At each end of a gantry's carriage a wheel turns close to people's feet, and the end must also meet a rubber buffer. Design the wall that closes this end. Measured from the carriage's middle, the side walls stop at 1465 mm, the wheel's flange reaches 1520 mm and the top plate ends at 1650 mm. The side walls are 241.3 mm apart over their outer faces, and stand from 160 to 490.5 mm above the floor. The 100 mm buffer strikes 185 mm above the floor with about 310 J. A 9.5 mm upright plate and a level rib 90 mm deep are welded inside to back the blow. A limit switch's pad, 60 mm wide, is welded to one flank at 1600 mm. 48 a year; acid fumes.

One strip bent into a U closes the end and both flanks without a welded corner. It is laser-cut from 4.8 mm S235 and bent twice, with 6.35 mm inside radii.

The flanks are 185 mm long, from the side walls' ends at 1465 mm to the top plate's end at 1650 mm. Their outer faces line up with the side walls, 241.3 mm apart, so each joint is a plain upright seam. The height of 330 mm matches the side walls as well.

The end wall's inner face lies at 1645 mm. The backing plate and the rib take 99.5 mm of the room behind it, which leaves about 26 mm to the wheel's flange. Those two pieces keep the buffer's blow from bending the end wall and spread it to the flanks, which carry it on to the side walls and the top plate. The flanks are pushed along their length, so the hood itself can stay thin enough to bend easily. The switch's pad lies on the flat of the flank, clear of the bend.

The part in CadQuery (millimetres):

```python
"""Wheel hood. A bent U in plan, open toward -x.
x = 0 is the side walls' end, 1465 from the carriage's middle; z = 0 is the hood's lower edge, 160 above the floor."""

import cadquery as cq

T5 = 4.76
T6 = 6.35
T10 = 9.53
CARRIAGE_L, CARRIAGE_W, CARRIAGE_Z0, CARRIAGE_Z1 = 3300, 241.3, 160, 500
SIDE_L, SIDE_H = 2930, CARRIAGE_Z1 - CARRIAGE_Z0 - T10
HOOD_L, HOOD_R = (CARRIAGE_L - SIDE_L) / 2, T6

inside = (
    cq.Workplane("XY")
    .box(HOOD_L - T5, CARRIAGE_W - 2 * T5, SIDE_H, centered=(False, True, False))
    .edges("|Z and >X")
    .fillet(HOOD_R)
)

hood = (
    cq.Workplane("XY")
    .box(HOOD_L, CARRIAGE_W, SIDE_H, centered=(False, True, False))
    .edges("|Z and >X")
    .fillet(HOOD_R + T5)
    .cut(inside)
)

result = hood
```
